- Sets how deep a small bevel gear meshes with its mate in a robot wrist.
- It lies on the gear's ground 40.01 mm journal, between the gear's flat shoulder (67 mm diameter) and the inner ring of a 40 × 62 × 12 bearing.
- That inner ring's face reaches to about 47.5 mm diameter. The outer ring begins at about 54.5 mm and turns at another speed.
- Each mesh needs its own thickness, found at assembly, between 0.7 and 1.3 mm.
- Gear thrust is about 2 kN.
- It runs in grease and is reached only by taking the wrist apart.
- Five in each robot, 2,000 a year.

Tolerances of castings, gears and bearings add up differently in each wrist, so the mesh is set by one simple ring that can be ground to measure. Tight tolerances on every other piece would be the harder way.

The ring is laser-cut from spring steel, which grinds cleanly and does not creep under load. Its bore of 40.3 mm slips over the journal with 0.15 mm a side. The outside is 48 mm: it supports the inner ring's whole face and stays more than 3 mm clear of the outer ring. The 2 kN then press on about 500 mm², only 4 MPa.

The nominal thickness is 1 mm, the middle of the range, and the model shows it so. Grinding can only take metal off, and a mesh may need 1.3 mm, so the blanks must be cut from 1.5 mm sheet, not from 1 mm. Between 0.2 and 0.8 mm is then ground off at assembly. Both faces are ground, so that the bearing stands square and the burr from cutting is gone.

The model, in CadQuery:

```python
"""Small shim."""

import cadquery as cq

SHIM = 1

SHIMS = {"Small": (40.3, 48)}

bore, outer = SHIMS["Small"]
result = cq.Workplane("XY").circle(outer / 2).circle(bore / 2).extrude(SHIM)
```
